A compound gear in a servo consists of an aluminium wheel, 0.9 mm thick, and this pinion, which turns with it on a fixed 2.0 mm hardened pin. Please design the pinion.

Heights are from the brass thrust face that it stands on. The wheel lies from 0.1 to 1.0. The pinion drives a 48-tooth wheel, module 0.3, 20 degrees, shift +0.03, on 9.0 mm centres, at a ratio of 48:11; that wheel's face lies from 1.3 to 2.4. Another gear on the same pin starts at 2.7 and turns more slowly, so the ends rub. The pair shares 0.2 of end play.

At stall it carries 30 mN m, reversing; unloaded it turns at 5,350 rpm, in grease. Yearly need is 20,000.

Eleven teeth at module 0.3 round a 2 mm pin leave very little metal, so the material comes first: 42CrMo4, bought hardened and tempered to 30 HRC. Hardening after cutting would move a bore this fine.

A shift of +0.5 spreads the pair from its nominal 8.85 mm to the 9.0 mm centres and gives a root diameter of 2.85 mm.

The teeth are hobbed right through. Over the lowest 1.0 mm they are turned down to 3.5 mm, and these stubs press into the wheel and key it.

That press closes the wall, which is only 0.41 mm thick, so the bore is reamed to 2.03 mm to stay free on the pin.

Both ends finish in plain hubs of 2.8 mm, 0.1 mm long below and 0.25 mm above, so no tooth corner rubs on a neighbour. The length is 2.7 mm.

The part in build123d (millimetres):

```python
"""First pinion."""

from math import acos, cos, degrees, pi, radians, sin, sqrt, tan
from typing import NamedTuple
from build123d import *

UP = (Align.CENTER, Align.CENTER, Align.MIN)


class Gear(NamedTuple):
    """Involute spur teeth; the shift is in modules, the backlash comes off each tooth."""

    module: float
    teeth: int
    shift: float
    backlash: float = 0.015
    pressure: float = 20

    @property
    def pitch_d(self):
        return self.module * self.teeth

    @property
    def tip_d(self):
        return self.pitch_d + 2 * self.module * (1 + self.shift)

    @property
    def root_d(self):
        return self.tip_d - 4.5 * self.module


FIRST_PINION = Gear(0.3, 11, 0.5)
FIRST_GEAR_BORE = 2.03  # as reamed: the first pinion's thin wall closes when it is pressed into its wheel
STUB_PROUD = 0.1
STUB_CHAMFER = 0.15
FIRST_HUB_L = 0.25
FIRST_PINION_L = 2.7
FIRST_WHEEL_T = 0.9


def polar(r, angle):
    return r * cos(angle), r * sin(angle)


def flank(gear, top_d, steps):
    """Radius and half the tooth's angle, from the root up the involute to top_d."""
    pressure = radians(gear.pressure)
    base = gear.pitch_d / 2 * cos(pressure)
    thickness = gear.module * (pi / 2 + 2 * gear.shift * tan(pressure)) - gear.backlash
    start = max(base, gear.root_d / 2)
    rolls = [tan(acos(base / r)) for r in (start, top_d / 2)]
    points = []
    for k in range(steps + 1):
        roll = rolls[0] + (rolls[1] - rolls[0]) * sqrt(k / steps)
        r = base * sqrt(1 + roll**2)
        points.append((r, thickness / gear.pitch_d + tan(pressure) - pressure - roll + acos(base / r)))
    return points


def teeth(gear, plane=Plane.XY):
    """The toothed outline, with the middle of a tooth on +x."""
    side, root, pitch = flank(gear, gear.tip_d, 4), gear.root_d / 2, 2 * pi / gear.teeth
    foot = side[0][1]
    with BuildLine() as tooth:
        rising = Spline(*[polar(r, -a) for r, a in side])
        falling = Spline(*[polar(r, a) for r, a in reversed(side)])
        ThreePointArc(rising @ 1, (gear.tip_d / 2, 0), falling @ 0)
        ThreePointArc(polar(root, foot), polar(root, pitch / 2), polar(root, pitch - foot))
        if side[0][0] > root + 1e-6:
            Line(polar(root, -foot), rising @ 0)
            Line(falling @ 1, polar(root, foot))
    with BuildSketch(plane) as wheel:
        make_face([edge.rotate(Axis.Z, degrees(k * pitch)) for k in range(gear.teeth) for edge in tooth.edges()])
    return wheel.sketch


def stub_d(pinion):
    """A pinion's end is turned down to this; the stubs of its teeth key it in the wheel."""
    return round(pinion.root_d + 2.2 * pinion.module, 1)


def hub_d(pinion):
    """A pinion runs endwise on plain hubs under its roots, so that no tooth rubs."""
    return round(pinion.root_d - 0.05, 2)


gear = FIRST_PINION
length = FIRST_PINION_L
stub = FIRST_WHEEL_T + STUB_PROUD
hub = FIRST_HUB_L
bore = FIRST_GEAR_BORE

r_stub, r_hub = stub_d(gear) / 2, hub_d(gear) / 2
with BuildPart() as piece:
    extrude(teeth(gear), length, dir=(0, 0, 1))
    if stub:
        with BuildSketch(Plane.XZ):
            Polygon((r_hub, 0), (gear.tip_d, 0), (gear.tip_d, stub), (r_stub, stub), (r_stub, STUB_PROUD + STUB_CHAMFER),
                    (r_stub - STUB_CHAMFER, STUB_PROUD), (r_hub, STUB_PROUD), align=None)
            if hub:
                Polygon((r_hub, length - hub), (gear.tip_d, length - hub), (gear.tip_d, length), (r_hub, length), align=None)
        revolve(axis=Axis.Z, mode=Mode.SUBTRACT)
    Cylinder(bore / 2, length, align=UP, mode=Mode.SUBTRACT)

result = piece.part
```
